Design the fixed bed of a gluing robot's fore-and-aft axis. Datum: motor axis at the bed's underside; x forward, y right, z up. End plates close it at x −40.48 and 556.48.

- NEMA 23 motor from below, its pulley fitted. Pulley steady, M4 (−23.5, ±6.5); belt tensioner, M4 (483, 0), (534, ±7.5). Both stand at z 6.
- Two 12 mm rails, y ±35, z 24; 18 M3 each at 25 pitch, centred on x 280.
- Also at z 24: stops, M5 (25, 35), (535, 35); end blocks, M4 (−34.48, ±34), (550.48, ±34).
- Home switch, M3 (420, 19), (440, 19). Lead holes: 7 mm (400, 19), 16 mm (−17, −40).
- Cross members below, M5 (58, ±19), (458, ±19). The one at x 58 is earthed.
- Decks 3.04 thick slide in lengthwise: edges y ±53.4, tops z 26.

The carriage, underside z 37, brings 90 N down and 125 N along the belt. 300 a year.

Everything lies along one straight section, so the bed is a 6063-T6 extrusion sawn to 596.96 mm; 180 m a year bears the die. A 6 mm floor carries motor and tensioner. Its 38.2 mm bore centres the motor and lets the pulley through.

Under each rail a closed chamber, 20 x 12 mm inside, ties seat, floor and outer wall together. With a second moment near 110,000 mm⁴, 90 N in the middle of the 400 mm between cross members bends the bed about 0.016 mm.

Extruded faces are not true enough for rails, so both seats are milled 0.8 mm deep over the full length. That leaves a shoulder at y ±41 that lines up rails, stops and end blocks, and 6 mm of metal for the threads. The walls end at z 35, 2 mm under the carriage. Lips outside form 3.44 mm grooves for the decks. The bed is anodised all over except in the two countersinks at x 58, which are masked. The coat insulates, and the bed, touchable metal above mains electrics, gets its earth only through these two screws to the cross member. That member's designer is asked to keep its two M5 threads there, at y ±19, bare as well.

The model, in FreeCAD:

```python
"""Y channel."""

import math
import FreeCAD as App
import Part
from FreeCAD import Vector

UP = Vector(0, 0, 1)
DOWN = Vector(0, 0, -1)
SIDES = (-1, 1)
CLEARANCE = {3: 3.4, 4: 4.5, 5: 5.5, 6: 6.6, 8: 8.5}
COUNTERSINK = 2.24  # times the thread
LEAD_IN = 0.5
PANEL_T = 1.52
DECK_T = 3.04
BASE_L = 600
BASE_H = 105
FOOT_H = 25
BASE_TOP = FOOT_H + BASE_H
DECK_TOP = BASE_TOP - 2
DECK_PLAY = 0.4
CROSS_Y = (100, 500)
CHANNEL_SCREW_PITCH = 38
DUCT_D = 16
MOTOR_HOLES = 47.14
MOTOR_PILOT = 38.1
PILOT_BORE = MOTOR_PILOT + 0.1
RAIL_12 = {"w": 12, "pitch": 25, "top": 13, "block_l": 34.7}
SEAT_T = 6
SEAT_STOCK = 0.8
DRIVE_FLOOR = 6
CARRIAGE_Z = 37
TROUGH, TROUGH_WALL = 27, 3  # half the room beside the belt
STEADY_FOOT = (-28.5, -18.5)
STEADY_SCREWS = [(sum(STEADY_FOOT) / 2, s * 6.5) for s in SIDES]
FORK_SLOT = 18
ANCHOR_AT = 33
ANCHOR_HOLES = 15
SWITCH_Y = 19
SWITCH_HOLES = 20
LEAD_HOLE = 7
BUFFER_H = 11
OVERRUN = 3
END_STOP = (16, 12, 21)
END_STOP_SCREW = 11


def linear_axis(idler, home, travel, rail, rails, blocks, plate, flag, lead, stops=SIDES):
    """Lays out one axis from its motor's place, the carriage's home and its signed travel along x."""
    reach = blocks / 2 + rail["block_l"] / 2 + OVERRUN
    low, high = min(home, home + travel) - reach, max(home, home + travel) + reach
    length, middle = math.floor(high - low - 1), (low + high) / 2
    count = (length - 10) // rail["pitch"] + 1
    stop_x = (abs(travel) + plate) / 2 + OVERRUN + BUFFER_H
    stop_y = rails[-1] + math.copysign((rail["w"] - END_STOP[1]) / 2, rails[-1])
    seat = CARRIAGE_Z - rail["top"]
    return {
        "idler": idler, "home": home, "rail": rail, "rails": rails, "flag": flag, "lead": lead, "seat": seat,
        "rail_holes": [middle + (k - (count - 1) / 2) * rail["pitch"] for k in range(count)],
        "stop_screws": [(middle + s * (stop_x + END_STOP_SCREW), stop_y, seat) for s in stops],
    }


Y_TRAVEL = 300
SADDLE_L = 160
SADDLE_Y = 128
Y_MOTOR = (0, 558, 102)
Y_AXIS = linear_axis(501, Y_MOTOR[1] - SADDLE_Y, -Y_TRAVEL, RAIL_12, (-35, 35), 106, SADDLE_L, flag=0, lead=400)
Y_W = 106
Y_WALL_TOP = 137
Y_LIP = 4
END_BLOCK = (91, 12, 20)
END_BLOCK_HOLES = 68
END_BLOCK_Y = (PANEL_T + END_BLOCK[1] / 2, BASE_L - PANEL_T - END_BLOCK[1] / 2)
Y_OUTLET = (-40, 575)  # the carriage's motor and sensor leads leave the base through the bed, clear of the deck


def facing(way, points):
    return [(Vector(*point), way) for point in points]


def square(pitch_x, pitch_y, x=0, y=0):
    return [(x + a * pitch_x / 2, y + b * pitch_y / 2) for a in SIDES for b in SIDES]


def block(x0, x1, y0, y1, z0, z1):
    return Part.makeBox(x1 - x0, y1 - y0, z1 - z0, Vector(x0, y0, z0))


def drilled(places, d, depth):
    return [Part.makeCylinder(d / 2, depth, point, way * -1) for point, way in places]


def chamfered(places, d, depth, mouth):
    tools = []
    sink = (mouth - d) / 2
    for point, way in places:
        cone = Part.makeCone(mouth / 2, d / 2, sink, point, way * -1)
        tools.append(cone.fuse(Part.makeCylinder(d / 2, depth - sink, point - way * sink, way * -1)))
    return tools


def bored(places, d, depth):
    return chamfered(places, d, depth, d + 2 * LEAD_IN)


def tapped(places, m, depth):
    return drilled(places, m, depth)


def countersunk(places, m, depth):
    return chamfered(places, CLEARANCE[m], depth, COUNTERSINK * m)


def seat_span(axis, y):
    """The milled seat of one rail: open toward the belt, with a shoulder at its outer edge."""
    return sorted((math.copysign(TROUGH, y), y + math.copysign(axis["rail"]["w"] / 2, y)))


def drive_features(axis):
    """The holes for motor, steady, rails, end stops, tensioner and home switch."""
    tools = tapped(facing(UP, [(x, y, axis["seat"]) for y in axis["rails"] for x in axis["rail_holes"]]), 3, SEAT_T)
    tools += tapped(facing(UP, axis["stop_screws"]), 5, SEAT_T)
    tools += bored(facing(DOWN, [(0, 0)]), PILOT_BORE, DRIVE_FLOOR)
    tensioner = [(axis["idler"] - FORK_SLOT, 0)] + [(axis["idler"] + ANCHOR_AT, s * ANCHOR_HOLES / 2) for s in SIDES]
    tools += tapped(facing(DOWN, square(MOTOR_HOLES, MOTOR_HOLES) + STEADY_SCREWS + tensioner), 4, DRIVE_FLOOR)
    tools += tapped(facing(DOWN, [(axis["home"] + axis["flag"] + s * SWITCH_HOLES / 2, SWITCH_Y) for s in SIDES]), 3, DRIVE_FLOOR)
    tools += drilled(facing(DOWN, [(axis["lead"], SWITCH_Y)]), LEAD_HOLE, DRIVE_FLOOR)
    return tools


Y_SPAN = (Y_MOTOR[1] - BASE_L + PANEL_T, Y_MOTOR[1] - PANEL_T)


def y_channel_profile():
    half, deck = Y_W / 2, DECK_TOP - Y_MOTOR[2]
    shelf_top = Y_AXIS["seat"] + SEAT_STOCK
    bars = [
        block(*Y_SPAN, -half, half, 0, DRIVE_FLOOR),
    ]
    side = [
        block(*Y_SPAN, half - TROUGH_WALL, half, 0, Y_WALL_TOP - Y_MOTOR[2]),
        block(*Y_SPAN, TROUGH, half, Y_AXIS["seat"] - SEAT_T, shelf_top),
        block(*Y_SPAN, TROUGH, TROUGH + TROUGH_WALL, 0, shelf_top),
        block(*Y_SPAN, half, half + Y_LIP + 2, deck - DECK_T - 3, deck - DECK_T),  # the groove for the deck plate
        block(*Y_SPAN, half, half + Y_LIP, deck + DECK_PLAY, BASE_TOP - Y_MOTOR[2]),
    ]
    bars += side + [bar.mirror(Vector(0, 0, 0), Vector(0, 1, 0)) for bar in side]
    return bars[0].multiFuse(bars[1:]).removeSplitter()


channel = y_channel_profile()
# Rail seats
for y in Y_AXIS["rails"]:
    channel = channel.cut(block(*Y_SPAN, *seat_span(Y_AXIS, y), Y_AXIS["seat"], Y_AXIS["seat"] + SEAT_STOCK))

holes = drive_features(Y_AXIS)
# The two countersinks at x 58 are masked from the anodising: their screws earth the bed
holes += countersunk(facing(UP, [(Y_MOTOR[1] - y, s * CHANNEL_SCREW_PITCH / 2, DRIVE_FLOOR) for y in CROSS_Y for s in SIDES]), 5, DRIVE_FLOOR)
holes += tapped(facing(UP, [(Y_MOTOR[1] - y, s * END_BLOCK_HOLES / 2, Y_AXIS["seat"]) for y in END_BLOCK_Y for s in SIDES]), 4, SEAT_T)
holes += drilled(facing(DOWN, [(Y_MOTOR[1] - Y_OUTLET[1], Y_OUTLET[0])]), DUCT_D, Y_AXIS["seat"] + SEAT_STOCK)

result = channel.cut(holes).removeSplitter()
Part.show(result)
```
